- Keeps a robot's battery in place on the chassis floor and carries an electronics deck above it.
- Datum: floor surface, under the pack's centre; x across, y forward.
- Battery: 250 (x) x 190 (y) x 90 mm high, 7 kg. A fuse box stands on its left end at y -56 to -32. A 4 mm foam pad, 190 x 170, lies on top and should be pressed to 3.
- Floor: M4 threads at x ±90, y ±113.
- Deck: about 2 kg, on four rubber mounts 10 mm high with M4 threads below, at (-110, -70), (-110, 70), (110, -5) and (110, 70). Its underside is at 105 mm.
- Wheel motors begin at y ±132.
- Loads: 55 N along y from the pack in hard braking; about 200 N down from the deck on landing off a sill.
- Dry interior. 100 a year.

Pack and deck share the same floor area, so one folded strap serves both. It is 2 mm 5052, laser-cut and bent: two feet, two sides and a top, 240 mm wide, plus a 50 mm tab at each end. No welding is needed.

The top's outer face is at 95 mm, which leaves 3 mm over the pack for the pressed pad. The pad also backs the sheet when the deck lands hard. The mounts' screw heads are 2.2 mm high and hang in the same gap, outside the pad.

Sides and tabs stand 1 mm off the pack, so the strap drops over it and it cannot wander. The left tab ends at y -25, 7 mm short of the fuse box. The feet reach y ±124, clear of the motors. Their holes are 5.5 mm for M4 screws, which leaves room for the bends' tolerance: 0.75 mm each way. A 7 mm cap head overlaps such a hole by only 0.75 mm, and by nothing on one side once that room is used up. So a 9 x 0.8 mm washer goes under each head, and the screws are M4 x 10, as their nuts sit under the 4 mm floor.

CAD program (CadQuery, mm):

```python
"""Cradle. z = 0 is the ground; the floor surface, which is the tray's top, lies at z = 48."""

import cadquery as cq

CLEAR = {2.5: 2.9, 3: 3.4, 4: 4.5, 5: 5.5, 6: 6.6, 8: 8.4}  # clearance holes
TRAY_Z = 44
TRAY_T = 4
FLOOR_TOP = TRAY_Z + TRAY_T
BATTERY = (250, 190, 90)
PAD_GAP = 3
CRADLE_HALF, CRADLE_T, CRADLE_FOOT, CRADLE_TAB, CRADLE_PLAY = 120, 2, 124, (50, 24), 1
CRADLE_HOLE, CRADLE_SCREWS = 5.5, [(x, y) for x in (-90, 90) for y in (-113, 113)]
CRADLE_TOP = FLOOR_TOP + BATTERY[2] + PAD_GAP + CRADLE_T
BUFFERS = [(-110, -70), (-110, 70), (110, -5), (110, 70)]


def make_cradle():
    """Holds the battery down on the tray and carries the electronics deck."""
    t = CRADLE_T
    x, y = (size / 2 + CRADLE_PLAY for size in BATTERY[:2])  # inner faces of the walls

    # hat section with a foot on each side
    hat = (
        cq.Workplane("YZ")
        .polyline([
            (-CRADLE_FOOT, FLOOR_TOP), (-y, FLOOR_TOP), (-y, CRADLE_TOP - t),
            (y, CRADLE_TOP - t), (y, FLOOR_TOP), (CRADLE_FOOT, FLOOR_TOP),
            (CRADLE_FOOT, FLOOR_TOP + t), (y + t, FLOOR_TOP + t), (y + t, CRADLE_TOP),
            (-y - t, CRADLE_TOP), (-y - t, FLOOR_TOP + t), (-CRADLE_FOOT, FLOOR_TOP + t),
        ])
        .close()
        .extrude(CRADLE_HALF, both=True)
    )
    # inside of the bends, then outside
    for heights, radius in ((">>Z[1] or >>Z[2]", t), (">Z or <Z", 2 * t)):
        hat = (
            hat.edges("|X").edges(heights)
            .filter(lambda e: abs(e.Center().y) < CRADLE_FOOT - t)
            .fillet(radius)
        )

    # end tabs, bent down from the top
    width, drop = CRADLE_TAB
    inside = (
        cq.Workplane("XY", origin=(0, 0, CRADLE_TOP - drop))
        .box(2 * x, width, drop - t, centered=(True, True, False))
        .edges("|Y and >Z").fillet(t)
    )
    tabs = (
        cq.Workplane("XY", origin=(0, 0, CRADLE_TOP - drop))
        .box(2 * (x + t), width, drop, centered=(True, True, False))
        .edges("|Y and >Z").fillet(2 * t)
        .cut(inside)
    )

    return (
        hat.union(tabs)
        .copyWorkplane(cq.Workplane("XY", origin=(0, 0, FLOOR_TOP + t)))
        .pushPoints(CRADLE_SCREWS).circle(CRADLE_HOLE / 2).cutBlind(-t)
        .copyWorkplane(cq.Workplane("XY", origin=(0, 0, CRADLE_TOP)))
        .pushPoints(BUFFERS).circle(CLEAR[4] / 2).cutBlind(-t)
    )


result = make_cradle()
```
